- Guards the upper side of a packing machine, so that nobody can reach over to the moving parts inside.
- It must close the side from just above a frame rail, whose top is 1,946 mm above the floor, to 2,500 mm.
- Posts: 60 mm square, their facing sides 1,240 mm apart, tops at 2,330. M6 threads in their outer faces on the centrelines, 1,990 and 2,300 mm up.
- On one side of the machine only, three leads of up to 10 mm pass through, 2,390 mm up: one at the middle and one 45 mm to each side. Their rubber grommets fit a 16 mm hole in 2 mm sheet.
- Hand pushes; damp air.
- Two sides per machine, 40 panels a year. The fitters would like one part number.

The panel stands 170 mm above the posts with nothing behind it, so its free edge needs stiffness. I take 2 mm DC01 sheet and fold the top and bottom edges inward to 20 mm deep. The folds are 1,180 mm long, which keeps them 30 mm clear of each post. The lower one sits 4 mm above the frame rail.

The flat part is 1,348 mm wide, so it laps both posts and takes its screws there. Four 7.5 mm holes give the M6 screws some play for a welded frame.

Three 16 mm holes for the leads lie 440 mm above the lower edge. They are symmetrical and cut in every panel, so one part serves both sides; on the side without leads they stay empty. Laser cutting makes them almost free. The sheet is painted against damp.

The part in FreeCAD (millimetres):

```python
"""Upper side panel."""

import FreeCAD as App
import Part
from FreeCAD import Vector

TUBE = 60
TUBE_R = 6
IN_Y = 620
TOP_Z = 2330
THIN = 2
UPPER_Z = (1950, 2500)
UPPER_SCREW_Z = (1990, TOP_Z - TUBE / 2)
ROOF_CABLES_Y = (-45, 0, 45)
ROOF_CABLE_Z = TOP_Z + 60
PANE_HOLE = 7.5
GROMMET_D = 16
BOTH = (-1, 1)


def length(span):
    return span[1] - span[0]


def drill(shape, d, points, depth):
    return shape.cut([Part.makeCylinder(d / 2, depth, p) for p in points])


def pad(w, h, r, z, centre):
    """Rounded rectangle, extruded over the span z."""
    box = Part.makeBox(w, h, length(z), Vector(centre[0] - w / 2, centre[1] - h / 2, z[0]))
    middle = (z[0] + z[1]) / 2
    corners = [e for e in box.Edges if abs(e.CenterOfMass.z - middle) < 0.001]
    return box.makeFillet(r, corners)


def block(w, y, z, r):
    """Box centred across x, its two long top edges rounded."""
    box = Part.makeBox(w, length(y), length(z), Vector(-w / 2, y[0], z[0]))
    edges = [e for e in box.Edges
             if abs(e.CenterOfMass.x) < 0.001 and abs(e.CenterOfMass.z - z[1]) < 0.001]
    return box.makeFillet(r, edges)


def panel(half, span, screw_z):
    """A guard between two posts: x across, y up from its lower edge, z outward from the posts' faces."""
    high = length(span)
    wide = 2 * half - TUBE
    outside = block(wide, (0, high), (-18, THIN), 2 * THIN)
    inside = block(wide, (THIN, high - THIN), (-18, 0), THIN)
    folded = outside.cut(inside)
    sheet = pad(2 * (half + TUBE - TUBE_R), high - 16, 5, (0, THIN), (0, high / 2))
    shape = folded.fuse(sheet).removeSplitter()
    return drill(shape, PANE_HOLE, [Vector(k * (half + TUBE / 2), z - span[0], 0) for k in BOTH for z in screw_z], THIN)


guard = panel(IN_Y, UPPER_Z, UPPER_SCREW_Z)
guard = drill(guard, GROMMET_D, [Vector(y, ROOF_CABLE_Z - UPPER_Z[0], 0) for y in ROOF_CABLES_Y], THIN)  # for the three leads; a panel serves either side

result = guard
Part.show(result)
```
